The video aerial of a racing drone needs a holder at the tail that also stops a pull on the battery leads and keeps three 1.1 mm receiver wires together. With heights from the lower deck and +y to the tail, two 3.6 mm posts at (±8.5, 42.6) are free between another piece at 15.4 mm and the upper deck at 25 mm; the aerial's 4 mm stem passes through (0, 64, 26.3) and rises 35 degrees to the rear; and the 2.8 mm battery leads lie in troughs at (±4.8, 53.8), centred 15.5 mm up at that point and dipping 12 degrees to the rear. It goes on by hand after the leads are laid, sees frequent crashes, and is made 2,000 times a year.

Two upright sleeves and one sloping tube have no common direction of draw, so the holder is printed in nylon powder rather than moulded.

Every grip works by spring. The post sleeves are bored 3.3 mm for 3.6 mm posts and the stem's tube 3.7 mm for a 4 mm stem. Each has a 0.6 mm slit, so it opens by hand and needs no screw. A powder print holds a bore to about ±0.2 mm, so one drawn only 0.1 mm under size could come out 0.1 mm loose. Drawn 0.3 mm under size, the bores leave 0.1 to 0.5 mm of grip. The tube is 16 mm long, four times the stem's diameter, to keep the aerial from rocking, and tapers at both ends.

A U-shaped frame, 3.2 mm thick and 6.6 mm high, joins tube and sleeves. Its underside lies 16.5 mm above the deck, while the leads reach 16.9 mm, so it squeezes them by 0.4 mm at the front edge of its rear bar, and no longer 2 mm behind that, to take a pull on the plug. The sleeves end 0.3 mm below the upper deck. The holder can ride up by as much, which leaves a squeeze of 0.1 mm, too little to stop a pull. A 2.5 mm cable tie therefore also binds each lead to the side of the frame, just ahead of the rear bar, which the tie comes up against when the plug is pulled. The ties go on after the holder, and are cut to take it off.

The receiver's wires snap one by one into an open clip, through a 0.9 mm mouth into a 2.8 mm bore.

CAD program (build123d, mm):

```python
"""Aerial mount. z = 0 is the ground, and the lower deck, from which the brief's heights run, is at z = 5.2. Its sleeves stand on another piece at z = 20.6"""

import math
from build123d import *

UP = (Align.CENTER, Align.CENTER, Align.MIN)
DOWN = (Align.CENTER, Align.CENTER, Align.MAX)
SCREW_HEAD = 2  # the craft stands on its screw heads
BOTTOM_T = 3.2
STANDOFF_L = 25
DECK = SCREW_HEAD + BOTTOM_T
ROOF = DECK + STANDOFF_L
TAIL_POST = (8.5, 42.6)
BODY_POST_D = 3.6
LEAD_IN = 0.3
AERIAL_AT, AERIAL_RISE = (0, 64, 31.5), 35
STEM_D = 4
SLEEVE_GRIP, SLIT_W, SLIT_ANGLE, PRINT_PLAY = 0.3, 0.6, 45, 0.3  # the grip outdoes the print's 0.2 of scatter; the slits look down, or inward and ahead
STEM_GRIP, POST_SLEEVE_BORE = STEM_D - SLEEVE_GRIP, BODY_POST_D - SLEEVE_GRIP
MOUNT_TOP, MOUNT_REAR, MOUNT_WALL, MOUNT_POST_D = 28.3, 57, 3.2, 5.4
MOUNT_SLEEVE_D, MOUNT_SLEEVE_L, MOUNT_MOUTH_D, MOUNT_TAPER_L = 7.2, 16, 5.7, 4.5
GUIDE_AT, GUIDE_D, GUIDE_BORE, GUIDE_L, GUIDE_MOUTH = (4.1, 44.6, 27.3), 4.8, 2.8, 3, 0.9  # an open clip takes the receiver's wires one by one
SEAT_TOP = 20.6
TRAY_W = 23
SEAT_POST_D = TRAY_W - 2 * TAIL_POST[0]
BATTERY_WIRE_D = 2.8
TROUGH_AT = (4.8, 53.8, 20.7)
LEAD_PINCH = 0.4  # a cable tie round each lead and the frame's side, ahead of the rear bar, backs it up
MOUNT_Z = TROUGH_AT[2] + BATTERY_WIRE_D / 2 - LEAD_PINCH


def outline(corners):
    """A face on XY from corners (x, y) or (x, y, radius)."""
    points, turns = [Vector(*c[:2]) for c in corners], []
    for k, (corner, p) in enumerate(zip(corners, points)):
        a, b = (points[k - 1] - p).normalized(), (points[(k + 1) % len(points)] - p).normalized()
        half, r = math.radians(a.get_angle(b)) / 2, corner[2] if len(corner) > 2 else 0
        turns.append((p + a * r / math.tan(half), p + (a + b).normalized() * (r / math.sin(half) - r), p + b * r / math.tan(half)) if r else (p, p, p))
    edges = []
    for turn, following in zip(turns, turns[1:] + turns[:1]):
        if (turn[0] - turn[2]).length > 1e-6:
            edges.append(Edge.make_three_point_arc(*turn))
        if (turn[2] - following[0]).length > 1e-6:
            edges.append(Edge.make_line(turn[2], following[0]))
    face = Face(Wire(edges))
    return face if face.normal_at().Z > 0 else -face


def flipped(corners):
    return [(-c[0], *c[1:]) for c in reversed(corners)]


def symmetric(half):
    """The whole outline from its half at x > 0."""
    return half + flipped([c for c in half if c[0]])


def pair(x, y):
    return [(x, y), (-x, y)]


def turned(profile):
    """A face on XZ from corners (diameter, z), to be revolved about Z."""
    return Plane.XZ * outline([(c[0] / 2, *c[1:]) for c in profile])


AERIAL = Pos(AERIAL_AT) * Rot(AERIAL_RISE - 90, 0, 0)


def post_bores(z0, z1):
    """The slit bores of a print's two sleeves, with a lead-in below."""
    with BuildPart() as bores:
        for (x, y), side in zip(pair(*TAIL_POST), (1, -1)):
            with Locations(Pos(x, y, z0) * Rot(0, 0, -90 - side * SLIT_ANGLE)):
                Cylinder(POST_SLEEVE_BORE / 2, z1 - z0, align=UP)
                Cone(POST_SLEEVE_BORE / 2 + LEAD_IN, POST_SLEEVE_BORE / 2, LEAD_IN, align=UP)
                Box(SEAT_POST_D / 2 + 0.2, SLIT_W, z1 - z0, align=(Align.MIN, Align.CENTER, Align.MIN))
    return bores.part


x, y = TAIL_POST
with BuildPart() as mount:
    with BuildSketch(Plane.XY.offset(MOUNT_Z)):
        add(outline(symmetric([(x, y), (x, MOUNT_REAR, 4)])))
        add(outline(symmetric([(x - MOUNT_WALL, y), (x - MOUNT_WALL, MOUNT_REAR - MOUNT_WALL, 2.5)])), mode=Mode.SUBTRACT)
    extrude(amount=MOUNT_TOP - MOUNT_Z)
    with Locations([(*p, SEAT_TOP) for p in pair(x, y)]):
        Cylinder(MOUNT_POST_D / 2, ROOF - PRINT_PLAY - SEAT_TOP, align=UP)
    with Locations(Pos(GUIDE_AT) * Rot(90, 0, 0)):
        Cylinder(GUIDE_D / 2, GUIDE_L)
        Cylinder(GUIDE_BORE / 2, 3 * GUIDE_L, mode=Mode.SUBTRACT)
        Box(GUIDE_D, GUIDE_MOUTH, GUIDE_L, align=(Align.MAX, Align.CENTER, Align.CENTER), mode=Mode.SUBTRACT)
    add(post_bores(SEAT_TOP, ROOF), mode=Mode.SUBTRACT)
    sleeve = turned([(0, 0), (MOUNT_MOUTH_D, 0), (MOUNT_SLEEVE_D, -MOUNT_TAPER_L, 8), (MOUNT_SLEEVE_D, MOUNT_TAPER_L - MOUNT_SLEEVE_L, 8), (MOUNT_MOUTH_D, -MOUNT_SLEEVE_L), (0, -MOUNT_SLEEVE_L)])
    with Locations(AERIAL):
        add(revolve(sleeve, mode=Mode.PRIVATE))
        Cylinder(STEM_GRIP / 2, MOUNT_SLEEVE_L, align=DOWN, mode=Mode.SUBTRACT)
        Box(SLIT_W, MOUNT_SLEEVE_D, MOUNT_SLEEVE_L, align=(Align.CENTER, Align.MIN, Align.MAX), mode=Mode.SUBTRACT)

result = mount.part
```
